This is the lower half of a robot vacuum's emptying dock, and it holds 230 V parts. Heights are from the floor, and places from the centre of its oval plan, with the rear positive. An upper shell, 268 x 160 mm, sits on it at 161 mm, with screws at (±106, -25) and (0, 58). The rear of a round robot, 320 mm across and up to 91 mm high when parked, backs in to 33 mm ahead of the centre. A 54 x 32 mm air riser stands at (42, -2) at height 30. A blower case stands at (-57, 22), also at height 30, on three screws at 35 mm radius, and its exhaust leaves through this part. A 44 x 36 mm nozzle passes forward at x = 42, height 52. The ramp is screwed on at (±80, -22), height 16. The circuit board lies at height 14 on four screws, at (15, 22), (110, 22), (15, 64.5) and (68, 61.5). A 1.8 mm panel, clear to infrared, lines the back of the recess, and an 18 x 14 mm beacon board stands behind it at (-86, -25), height 58. The charging leads pass down to the ramp at (80, -29.5). A 3 mm lamp shows in front at x = 0, height 127.5. The mains cord leaves at the rear at x = 30, height 48, through a 10 x 9 mm bush. A strip 104 x 31 mm, 1.3 mm thick, is let into each side at height 66. The dock stands on 3 mm feet, and 60,000 are needed a year.

Mains parts inside call for a flame-retardant grade, and the deep shape with a recess calls for moulding, so I use ABS V0 with 3 mm walls and 0.6 degrees of draft. The recess is about 215 mm wide. Its roof falls from 115 mm in front to 104 mm at the back, still 13 mm over the robot.

Screws should not show, so three wells, 13 mm wide, rise from below to 150 mm, and the upper shell is screwed on from underneath. The floor rises into a pedestal under the riser, with a spigot that enters it by 5 mm and locates it.

Exhaust air leaves by 127 holes of 2.4 mm on each side: 254 x 4.5 = 1,150 mm². Small holes keep fingers out, but they need side slides in the mould. Posts on the floor carry the blower case and the circuit board.

The model, in build123d:

```python
"""Dock lower shell. Heights are from the floor; the centre of the oval plan lies at y = 192."""

import math
from build123d import *

WALL, DRAFT = 2.0, 0.6
LEAN = math.tan(math.radians(DRAFT))
PILOT, CLEAR, BOSS = 2.3, 3.2, 6.0  # for thread-forming screws 2.9
SIDES = (1, -1)
EYE_T = 1.0
CARD = (18.0, 14.0)
MASK_W = 8.6
HOMING_X = -86.0
PORT_X = 42.0
DOCK_Y, OVAL_A, OVAL_B, OVAL_R, OVAL_Z = 192.0, 134.5, 80.5, 75.5, 200.0  # the oval's sizes hold at the height OVAL_Z
DOCK_WALL = 3.0
FOOT_H = 3.0
HEEL_Z = 10.0
SEAM_Z = 161.0
NICHE_HALF, NICHE_Z, NICHE_Y, NICHE_R, NICHE_CORNER, NICHE_RISE, PANEL_T = 107.5, 115.0, 166.0, 240.0, 8.0, 11.0, 1.8
BAND_Z0, BAND_Z1, BAND_HALF, BAND_T = 50.5, 81.5, 52.0, 1.3
VENT_Z, VENT_ROWS, VENT_RISE, VENT_ANGLE, VENT_D = 125.0, (13, 14, 15, 14, 15, 14, 15, 14, 13), 4.5, 3.8, 2.4
LED_Z = 127.5
BEACON_Y, BEACON_Z = 167.0, 58.0  # behind the panel
TONGUE_X = 80.0
TONGUE_Y = 170.0
TONGUE_Z = 16.0
LEAD_HOLE = (TONGUE_X, TONGUE_Y - 7.5), 7.0, 5.4  # passes the plug of the charging leads
DOCK_TUBES, DOCK_TUBE_Z = [(106, 167), (-106, 167), (0, 250)], 153.0
RISER_Y = 190.0
RISER = (54.0, 32.0)
RISER_Z0 = 30.0
NOZZLE_Z = 52.3
NOZZLE = (44.0, 36.0)
RISER_SPIGOT = 5.0
FAN_X = -57.0
FAN_Y = 214.0
FAN_CASE_Z = 30.0
FAN_CASE_SCREWS = [(35 * math.cos(math.radians(a)), 35 * math.sin(math.radians(a))) for a in (30, 150, 270)]
DOCK_BOARD_Z = 14.0
DOCK_BOARD_HOLES = [(15, 214), (110, 214), (15, 256.5), (68, 253.5)]
CORD_X = 30.0
CORD_Z = 48.0


def rect(x0, x1, y0, y1, r=0.0):
    with BuildSketch() as outline:
        with Locations(((x0 + x1) / 2, (y0 + y1) / 2)):
            RectangleRounded(abs(x1 - x0), abs(y1 - y0), r) if r else Rectangle(abs(x1 - x0), abs(y1 - y0))
    return outline.sketch


def about(at, w, h, r=0.0):
    return rect(at[0] - w / 2, at[0] + w / 2, at[1] - h / 2, at[1] + h / 2, r)


def discs(places, d):
    with BuildSketch() as outline:
        with Locations(*places):
            Circle(d / 2)
    return outline.sketch


def disc(d, x=0.0, y=0.0):
    return discs([(x, y)], d)


def poly(corners, r=0.0):
    turning = sum(a[0] * b[1] - a[1] * b[0] for a, b in zip(corners, [*corners[1:], corners[0]]))
    with BuildSketch() as outline:
        Polygon(*(corners if turning > 0 else corners[::-1]), align=None)
        if r:
            fillet(outline.vertices(), r)
    return outline.sketch


def oval(z, inset=0.0):
    """The dock's plan at a height: two round ends, and a flat arc in front and behind."""
    grow, end_x = (z - OVAL_Z) * LEAN - inset, OVAL_A - OVAL_R
    flat_r = (end_x**2 + OVAL_B**2 - OVAL_R**2) / (2 * (OVAL_B - OVAL_R))
    turn = math.degrees(math.atan2(flat_r - OVAL_B, end_x))
    with BuildSketch() as outline:
        with BuildLine():
            for s in SIDES:
                CenterArc((s * end_x, DOCK_Y), OVAL_R + grow, 90 - s * 90 - turn, 2 * turn)
                CenterArc((0, DOCK_Y - s * (flat_r - OVAL_B)), flat_r + grow, 90 - s * 90 + turn, 180 - 2 * turn)
        make_face()
    return outline.sketch


PLANES = {"Z": (Plane.XY, Vector(0, 0, 1)), "X": (Plane.YZ, Vector(1, 0, 0)), "Y": (Plane.XZ, Vector(0, 1, 0))}


def prism(sketch, start, end, slope=DRAFT, axis="Z"):
    """Sketches extruded along an axis from start to end, narrowing by the draft. Across X a sketch reads (y, z), across Y (x, z)."""
    plane, way = PLANES[axis]
    pull, solids = way * math.copysign(1, end - start), []
    for face in (f for s in (sketch if isinstance(sketch, list) else [sketch]) for f in s.faces()):
        with BuildPart() as feature:
            extrude(Pos(way * start) * plane.location * face, amount=abs(end - start), dir=pull)
            if slope:
                draft([f for f in feature.faces() if abs(f.normal_at().dot(pull)) < 0.5], Plane(way * start, z_dir=pull), slope)
        solids += feature.solids()
    return solids[0] if len(solids) == 1 else solids


def pad(sketch, start, end, slope=DRAFT, axis="Z"):
    add(prism(sketch, start, end, slope, axis))


def pocket(sketch, start, end, slope=DRAFT, axis="Z"):
    add(prism(sketch, start, end, slope, axis), mode=Mode.SUBTRACT)


def pierce(sketch, start, end, axis="Z"):
    pocket(sketch, start, end, 0, axis)


def pilots(places, d, start, end):
    """Cored holes for thread-forming screws, which enter at the start."""
    pocket(discs(places, d + 0.1), start, end)


def turned(profile, at=(0, 0), arc=360, first=0):
    """A profile of (r, z) revolved about the upright through a point."""
    with BuildPart() as feature:
        revolve(Plane.XZ.location * poly(profile), Axis.Z, arc)
    return Pos(*at) * Rot(0, 0, first) * feature.solid()


def both(places):
    return [(s * x, y) for s in SIDES for x, y in places]


def niche_back(by=0.0):
    """All that lies in front of the recess panel's face, or of a face so far behind it."""
    return prism(disc(2 * (NICHE_R + by + NICHE_Z * LEAN / 2), 0, NICHE_Y - NICHE_R), 0, 140)


def niche_section(by):
    return poly([(-NICHE_HALF - by - 1.2, -30), (NICHE_HALF + by + 1.2, -30), (NICHE_HALF + by - 0.4, NICHE_Z + by), (-NICHE_HALF - by + 0.4, NICHE_Z + by)], NICHE_CORNER + by)


def niche(by=0.0):
    """The room that the robot backs into, with the two pockets for the ramp's tongues."""
    rise = math.radians(NICHE_RISE)
    with BuildPart() as room:
        extrude(Pos(0, DOCK_Y - OVAL_B - 5, 5 * math.tan(rise)) * Plane.XZ.location * niche_section(by), amount=80, dir=(0, math.cos(rise), -math.sin(rise)))
        add(niche_back(PANEL_T + by), mode=Mode.INTERSECT)
        pad([about((s * TONGUE_X, TONGUE_Y - 10), 20 + 2 * by, 36 + 2 * by, 3 + by) for s in SIDES], 0, TONGUE_Z + by)
    return room.part


def tower(inset, z0, z1):
    return prism(oval(z1, inset), z1, z0)


def lower_body(inset):
    """The lower shell's outside, or a face so far inside it."""
    with BuildPart() as body:
        add(tower(inset, HEEL_Z + inset / 2, SEAM_Z + inset))
        pad(oval(HEEL_Z + inset / 2, inset), HEEL_Z + inset / 2, FOOT_H + inset, 55)  # heel
        add(niche(inset), mode=Mode.SUBTRACT)
        pocket(about((PORT_X, RISER_Y), RISER[0] - 3.6 + 2 * inset, RISER[1] - 3.6 + 2 * inset, 2 + inset), 0, RISER_Z0 - DOCK_WALL + inset)  # pedestal of the riser
        pocket(about((PORT_X, RISER_Y), RISER[0] - 9.7 + 2 * inset, RISER[1] - 9.7 + 2 * inset, 0.8 + inset), 0, RISER_Z0 + RISER_SPIGOT - DOCK_WALL + inset)  # its spigot ends level with the nozzle
        pocket(discs(DOCK_TUBES, 13 + 2 * min(inset, WALL)), 0, DOCK_TUBE_Z - DOCK_WALL + inset)  # screw tubes
    return body.part


def band_shape(by=0.0):
    r = lambda z, inset: OVAL_R + (z - OVAL_Z) * LEAN - inset
    band = turned([(r(40, BAND_T), 40), (r(40, -by), 40), (r(90, -by), 90), (r(90, BAND_T), 90)], (OVAL_A - OVAL_R, DOCK_Y), 140, -70)
    return band & prism(rect(DOCK_Y - BAND_HALF - by, DOCK_Y + BAND_HALF + by, BAND_Z0 - by, BAND_Z1 + by, 3 + by), 90, 140, 0, "X")


def vent_holes():
    return [(DOCK_Y + OVAL_R * math.sin(math.radians((k - (count - 1) / 2) * VENT_ANGLE)), VENT_Z + (row - len(VENT_ROWS) // 2) * VENT_RISE) for row, count in enumerate(VENT_ROWS) for k in range(count)]


def card_posts(y):
    """Two posts with a slot between them hold the beacon board."""
    return [about((HOMING_X + s * (CARD[0] / 2 + 0.3), y), 2.6, 4) for s in SIDES]


def cut_card_slot(y, z):
    pocket(about((HOMING_X, y), CARD[0] + 0.5, EYE_T + 0.45), z + CARD[1] / 2, z - CARD[1] / 2)


def nozzle_section(by=0.0):
    return about((PORT_X, NOZZLE_Z), NOZZLE[0] + 2 * by, NOZZLE[1] + 2 * by, 4 + by)


floor, fan_posts = FOOT_H + DOCK_WALL, [(FAN_X + x, FAN_Y + y) for x, y in FAN_CASE_SCREWS]
with BuildPart() as shell:
    add(lower_body(0))
    add(lower_body(DOCK_WALL), mode=Mode.SUBTRACT)
    corner = prism(rect(NICHE_HALF + 1.5, NICHE_HALF + 11, 130, 145.5), NICHE_Z - 12, FOOT_H + 1, -DRAFT) & lower_body(DOCK_WALL - 0.6)
    add([corner, corner.mirror(Plane.YZ)])  # blunts the shell's sharp inside corners beside the recess
    pierce(discs(DOCK_TUBES, CLEAR), DOCK_TUBE_Z - 4, DOCK_TUBE_Z + 1)
    for places, z0, z1 in ((fan_posts, floor, FAN_CASE_Z), (DOCK_BOARD_HOLES, floor, DOCK_BOARD_Z), (both([(TONGUE_X, TONGUE_Y)]), TONGUE_Z + DOCK_WALL, TONGUE_Z + 9)):
        pad(discs(places, BOSS + 0.6), z0 - 0.5, z1)
    posts = [*card_posts(BEACON_Y + EYE_T / 2), about((HOMING_X - 11.5, BEACON_Y + EYE_T / 2), 3, 4)]
    add([post & lower_body(DOCK_WALL / 2) for post in prism(posts, BEACON_Z + CARD[1] / 2, FOOT_H + 1, -DRAFT)])
    pad(rect(HOMING_X - 10, -TONGUE_X - 11, BEACON_Y - 2.3, BEACON_Y + 3.3), FOOT_H + 1, TONGUE_Z + DOCK_WALL)  # joins the outer post to the tongue's pocket
    cut_card_slot(BEACON_Y + EYE_T / 2, BEACON_Z)
    pilots(fan_posts, PILOT, FAN_CASE_Z, FAN_CASE_Z - 16)
    pilots(DOCK_BOARD_HOLES, PILOT, DOCK_BOARD_Z, floor - 0.5)
    pilots(both([(TONGUE_X, TONGUE_Y)]), PILOT, TONGUE_Z, TONGUE_Z + 10)
    pierce(about(*LEAD_HOLE, 1), TONGUE_Z - 1, TONGUE_Z + DOCK_WALL + 0.5)
    pierce(nozzle_section(0.3), 150, NICHE_Y + 6, "Y")
    pierce(about((HOMING_X, BEACON_Z), MASK_W, 8, 1), 145, 160, "Y")  # the beacon's window behind the panel
    pierce(disc(3.1, 0, LED_Z), 105, 120, "Y")
    pierce(disc(10, CORD_X, CORD_Z) & about((CORD_X, CORD_Z), 9, 12), 262, 280, "Y")  # for a strain relief bush 10 x 9
    add([band_shape(0.15), band_shape(0.15).mirror(Plane.YZ)], mode=Mode.SUBTRACT)
    hole = prism(disc(VENT_D), 120, 140, 0, "X")
    add([Pos(shift, y, z) * hole for shift in (0, -260) for y, z in vent_holes()], mode=Mode.SUBTRACT)

result = shell.part
```
